One gear design has to serve all three intermediate shafts of a small toy drive, on both sides, so we need 600,000 a year.

Teeth are module 0.5 at 20 degrees. The train starts at an 8-tooth motor pinion and ends at a 32-tooth output gear. Centre distances are 9.5 mm from the motor to the first shaft, 10 mm from shaft to shaft, and 10.5 mm to the output gear. Small gears are shifted out by 0.3 module and large ones in by as much.

Each shaft is a 1.5 mm steel pin between faces 6.2 mm apart. Each gear sits 2.5 mm further along than the one before. The output gear's teeth are 3.4 mm wide and start 2.5 mm from the inner end of the last gear.

The first gear turns at up to 3,100 rpm. The last one pushes the output gear with 6.9 N when a wheel is held. Everything is greased, in a closed case.

The centre distances settle the teeth. At module 0.5, 9.5 mm from an 8-tooth pinion calls for 30 teeth, and 10.5 mm to a 32-tooth gear calls for 10. A 30/10 pair also meshes with its own kind at 10 mm, so one moulding does for every shaft.

The 30-tooth wheel is 1.9 mm wide, which leaves 0.6 mm to the next gear along. The 10-tooth pinion fills the other 4.0 mm and covers the output gear's full width. At 6.9 N its teeth see about 14 MPa (6.9 / (3.4 × 0.5 × 0.3)), well within acetal, which also runs well on steel. The outward shift thickens the small teeth at the root, and 0.06 mm of backlash is taken off the wheel's teeth.

The bore is 1.58 mm, and the length of 5.9 mm leaves 0.3 mm of end play. A ring 0.6 mm deep is sunk in the flat face; the gate sits there, so its stub can't rub.

The part in CadQuery (millimetres):

```python
"""Middle gear. The same gear runs on all three pins."""

import math
import cadquery as cq

MODULE, PRESSURE_ANGLE, SHIFT, BACKLASH = 0.5, 20, 0.3, 0.06
SMALL_TEETH = 10
LARGE_TEETH = 30
GEAR_W = 1.9
OUTPUT_W = 3.4
GEAR_GAP = 0.6
GEAR_RECESS = (2.1, 5.7, 0.6)
GEAR_BORE = 1.58
SIDES = (-1, 1)
GEAR_LENGTH = GEAR_W + GEAR_GAP + OUTPUT_W


def polar(radius, degrees):
    return radius * math.cos(math.radians(degrees)), radius * math.sin(math.radians(degrees))


def turned(*points):
    """A solid turned about z from a profile of (radius, height) points."""
    return cq.Workplane("XZ").polyline(points).close().revolve(360, (0, 0, 0), (0, 1, 0))


def tip_radius(teeth):
    return MODULE * (teeth / 2 + 1 + (SHIFT if teeth < 17 else -SHIFT))


def gear_outline(teeth):
    """Involute teeth with fully rounded roots, the first along x. Pinions are shifted out and wheels in; the backlash comes off the wheels."""
    pressure, tip = math.radians(PRESSURE_ANGLE), tip_radius(teeth)
    shift, thinned = (SHIFT, 0) if teeth < 17 else (-SHIFT, BACKLASH / MODULE)
    base, root = MODULE * teeth / 2 * math.cos(pressure), tip - 2.25 * MODULE
    foot = max(base, root + 0.6 * MODULE)

    def half_angle(r):
        roll = math.acos(base / r)
        return math.degrees((math.pi / 2 + 2 * shift * math.tan(pressure) - thinned) / teeth + math.tan(pressure) - pressure - math.tan(roll) + roll)

    pitch = 360 / teeth
    outline = cq.Workplane("XY").moveTo(*polar(foot, -half_angle(foot)))
    for k in range(teeth):
        up, down = ([polar(r, k * pitch + way * half_angle(r)) for r in (foot, foot + 0.45 * (tip - foot), tip)] for way in SIDES)
        outline = (
            outline.threePointArc(up[1], up[2])
            .lineTo(*down[2])
            .threePointArc(down[1], down[0])
            .threePointArc(polar(root, (k + 0.5) * pitch), polar(foot, (k + 1) * pitch - half_angle(foot)))
        )
    return outline.close()


def sunk_web(recess, face, way):
    """A ring-shaped recess in a gear's face, between hub and rim."""
    hub, rim, depth = recess
    return turned((hub, face), (hub + 0.2, face + way * depth), (rim - 0.2, face + way * depth), (rim, face))


bore = turned((0, 0), (GEAR_BORE / 2 + 0.2, 0), (GEAR_BORE / 2, 0.3), (GEAR_BORE / 2, GEAR_LENGTH), (0, GEAR_LENGTH))

result = (
    gear_outline(LARGE_TEETH).extrude(GEAR_W)
    .union(gear_outline(SMALL_TEETH).extrude(GEAR_LENGTH))
    .cut(bore)
    .cut(sunk_web(GEAR_RECESS, 0, 1))
)
```
